- Moving half of a probe's boom hinge: it swings 90 degrees from hanging down to level, and must latch without power. Needed: 4 a year.
- Datum: the hinge axis, boom outward. Pin 14 mm, locked to this piece.
- Fork: 30 mm gap, floor 18.25 mm behind the axis, body radius 22.5. A spring and a damper take 7 mm each beside this piece; the damper's 2.9 mm peg stands 13 mm out, the spring's wire is 1.2 mm. On the side away from the damper, the spring's leg runs outward 11.5 mm above the axis and 9.65 mm from the fork's middle, and ends 30 mm out.
- Behind the fork, a slot 16.6 mm wide and open above has its stop 9.05 mm below the axis. A window opens below it from 26.5 mm back.
- Latch pin: 10 mm, on the boom's line, sprung outward. Its tip tapers to 8.8 mm over the last 7 mm and ends 43 mm behind the axis.
- Boom tube: 40 mm outside, 36 bore, starting 36 mm out, with a 5 mm cross pin at 56.
- Load: 100 N at 1,210 mm.

The boom's 121 N m has to be held far from the hinge, so I give the tongue a tail 50 mm long. The pin's taper seats in its end without play, 46.5 mm from the axis, and takes 2.6 kN. The tail is 16 mm thick and deepens from 18 mm at its end to 25 at its root, which sees about 47 MPa in 6061-T6.

To latch without power, the tail carries a toe. It leads the swing at a radius of 41 mm, under the pin's tip at 43, and its ramp pushes the pin back until the pin drops into the seat.

The blank is turned with the taper and a 35.7 mm spigot for the tube; tongue, tail and toe are then milled. The tongue is 16 mm thick, which leaves 7 mm a side for spring and damper. Its flank lies 18 mm below the axis and folds to 0.25 mm from the fork's floor. The full round starts 24 mm out, so that when folded it clears the fork's body by 1.5 mm. A 4 mm hole takes the pin's set screw.

The part in CadQuery (millimetres):

```python
"""Knuckle. The hinge axis is y; z runs outward along the boom, and x points down."""

import math
import cadquery as cq

BOOM_L = 1210
TONGUE = 16
TONGUE_R = 18
SHOULDER = 24
TAIL = 50
TAIL_HALF = 9
TAIL_ROOT = 15
TOE = (18, -37)
TOE_BACK = -34.5
RAMP_END = 6
TOE_FILLET, TOE_RELIEF_D = 4.5, 6.5  # a drilled relief lets the toe be drawn back in its window until the tail is off the pin
TOE_RELIEF = (TAIL_HALF + TOE_FILLET / 2, TOE_BACK + TOE_FILLET / 2)
LATCH_D = 10
LATCH_TIP = 8.8
LATCH_DEPTH = 7
HINGE_PIN_D = 14
KNUCKLE = [(LATCH_D / 2, -TAIL), (20, -TAIL), (20, 36), (17.85, 36), (17.85, 76), (0, 76), (0, 10 - TAIL), (LATCH_TIP / 2, 10 - TAIL), (LATCH_TIP / 2, LATCH_DEPTH - TAIL)]
KNUCKLE_CHAMFER = 1
SPRING_WIRE = 1.2
SPRING_R = 11.5
SPRING_TURNS = 3
SPRING_PITCH = 1.25
SPRING_Y = 13.4
SPRING_HOLE = 3
DAMPER_PEG = 13
SPRING_SEAT = -SPRING_R + (SPRING_HOLE - SPRING_WIRE) / 2
BOOM_PINS, BOOM_PIN_D = {"root": 56, "step": 522, "tip": BOOM_L - 10}, 5

radius = KNUCKLE[1][0]


def across(z, d, x=0):
    """A cross hole's cutter, right through along y."""
    return cq.Workplane("XZ").center(x, z).circle(d / 2).extrude(radius, both=True)


def tongue():
    """Drawn in x and z; the nose is cut back to clear the fork's floor."""
    heel, ramp = ((x, -math.sqrt(TAIL ** 2 - x ** 2)) for x in (-TAIL_HALF, RAMP_END))
    body = (
        cq.Workplane("XZ")
        .moveTo(*ramp)
        .lineTo(*TOE)
        .lineTo(TOE[0], TOE_BACK)
        .lineTo(TAIL_HALF, TOE_BACK)
        .lineTo(TAIL_HALF, -TAIL_ROOT)
        .lineTo(TONGUE_R, 0)
        .lineTo(TONGUE_R, SHOULDER)
        .lineTo(-TONGUE_R, SHOULDER)
        .lineTo(-TONGUE_R, -6)
        .lineTo(*heel)
        .threePointArc((0, -TAIL), ramp)
        .close()
        .extrude(TONGUE / 2, both=True)
    )
    for z, r in ((-TAIL_ROOT, 8), (TOE_BACK, TOE_FILLET)):
        body = body.edges("|Y").edges(cq.selectors.NearestToPointSelector((TAIL_HALF, 0, z))).fillet(r)
    return body


rod = cq.Workplane("XY", origin=(0, 0, SHOULDER)).circle(radius).extrude(KNUCKLE[5][1] - SHOULDER)
turned = (
    cq.Workplane("XZ")
    .polyline(KNUCKLE)
    .close()
    .revolve(360, (0, 0, 0), (0, 1, 0))
    .faces(">Z")
    .edges()
    .chamfer(KNUCKLE_CHAMFER)
)
set_screw = cq.Workplane("YZ", origin=(-TONGUE_R, 0, 0)).circle(4 / 2).extrude(TONGUE_R)
spring_hole = (
    cq.Workplane("XY", origin=(SPRING_SEAT, SPRING_Y - SPRING_TURNS * SPRING_PITCH, SHOULDER))
    .circle(SPRING_HOLE / 2)
    .extrude(8)
)

result = (
    tongue()
    .union(rod)
    .intersect(turned)
    .cut(across(0, HINGE_PIN_D))
    .cut(set_screw)  # for the hinge pin's set screw
    .cut(across(DAMPER_PEG, 3))
    .cut(across(TOE_RELIEF[1], TOE_RELIEF_D, TOE_RELIEF[0]))
    .cut(spring_hole)
    .cut(across(BOOM_PINS["root"], BOOM_PIN_D))
)
```
